An octocopter stands on four of these, one under each corner motor, with the flat underside of the arm 55 mm above the ground. Taking the motor's axis as datum, the arm is 23 mm wide and offers M3 threaded inserts 29 and 41 mm inboard and a 3.6 mm locating hole, 2.5 mm deep, at 21 mm; a speed controller's recess begins 66 mm inboard, and the motor's four screws, within 10 mm of the axis, must stay reachable from below. A hard landing gives 19 N a leg, or 75 N if one leg takes it all, on grass or hard ground, and 240 are needed a year.

The motor's screws are driven from straight below, so I fork the leg and let the driver pass between the prongs. They splay at 13° to a stance of 48 mm, which also steadies the craft sideways.

The prongs are about 5 × 6.5 mm. At 19 N each carries 9.4 N, roughly 12 mm off its root along the arm and 9 mm across it, which adds up to about 7 MPa. One leg taking all 75 N sees some 28 MPa, still below what PA12 bears. Powder printing suits this: the nylon is tough, the splayed shape needs no support, and the prongs lie in the layers.

A tapered saddle runs inboard to 62 mm, short of the recess, and takes two countersunk screws. A 3 mm peg sets the position. The saddle stops 17 mm from the axis, clear of the motor's screws.

CAD program (FreeCAD, mm):

```python
"""Leg. Two splayed prongs with turned-out toes, on a saddle that runs in along the arm."""

import math

import FreeCAD as App
import Part
from FreeCAD import Vector

PITCH = 230
DECK = 55
LEAD_IN = 0.5
M3_CLEAR = 3.4
M3_SINK = 6.8
ARM_W = 23
LEG_FOOT_W, PRONG_T, CROTCH_DEPTH, CROTCH_R = 48, 5, 14, 5
LEG_OUTLINE = [(-17, 0, 0), (-62, 0, 0), (-62, -1, 0), (-22.5, -5.5, 9), (-12.5, -DECK, 6), (0, -DECK, 2.5), (0, -50, 2), (-7.5, -48.5, 5)]
LEG_SCREWS, LEG_SEAT, LEG_PEG_X, PEG_D, PEG_H = (-29, -41), 2.5, -21, 3, 2


def rounded_face(corners):
    """Polygon face from (point, radius) corners; a radius of 0 leaves the corner sharp."""
    runs = []
    for i, (point, radius) in enumerate(corners):
        if not radius:
            runs.append((point, None, point))
            continue
        before = (corners[i - 1][0] - point).normalize()
        after = (corners[(i + 1) % len(corners)][0] - point).normalize()
        half = before.getAngle(after) / 2
        setback = radius / math.tan(half)
        middle = point + (before + after).normalize() * (radius / math.sin(half) - radius)
        runs.append((point + before * setback, middle, point + after * setback))
    edges = []
    for i, (start, middle, end) in enumerate(runs):
        if middle is not None:
            edges.append(Part.Arc(start, middle, end).toShape())
        edges.append(Part.makeLine(end, runs[(i + 1) % len(runs)][0]))
    return Part.Face(Part.Wire(edges))


splay = (LEG_FOOT_W - ARM_W) / 2 / DECK
crotch, foot = ARM_W / 2 + splay * CROTCH_DEPTH - PRONG_T, LEG_FOOT_W / 2 - PRONG_T

side = rounded_face([(Vector(x, -LEG_FOOT_W, z), radius) for x, z, radius in LEG_OUTLINE])
part = side.extrude(Vector(0, 2 * LEG_FOOT_W, 0))

right = [(crotch, -CROTCH_DEPTH, CROTCH_R), (foot, -DECK, 0), (LEG_FOOT_W / 2, -DECK, 0), (ARM_W / 2, 0, 0)]
outline = right + [(-y, z, radius) for y, z, radius in reversed(right)]
front = rounded_face([(Vector(-PITCH, y, z), radius) for y, z, radius in outline])
part = part.common(front.extrude(Vector(2 * PITCH, 0, 0)))

# peg and screw seats
peg = Part.makeCylinder(PEG_D / 2, PEG_H, Vector(LEG_PEG_X, 0, 0))
peg = peg.makeChamfer(LEAD_IN, [e for e in peg.Edges if e.BoundBox.ZMin > PEG_H - 0.01])
part = part.fuse(peg).removeSplitter()
for x in LEG_SCREWS:
    seat = Vector(x, 0, -LEG_SEAT)
    part = part.cut(Part.makeCylinder(M3_SINK / 2, CROTCH_DEPTH, seat - Vector(0, 0, CROTCH_DEPTH)))
    part = part.cut(Part.makeCone(M3_SINK / 2, M3_CLEAR / 2, (M3_SINK - M3_CLEAR) / 2, seat))
    part = part.cut(Part.makeCylinder(M3_CLEAR / 2, LEG_SEAT, seat))

result = part.removeSplitter()
Part.show(result)
```
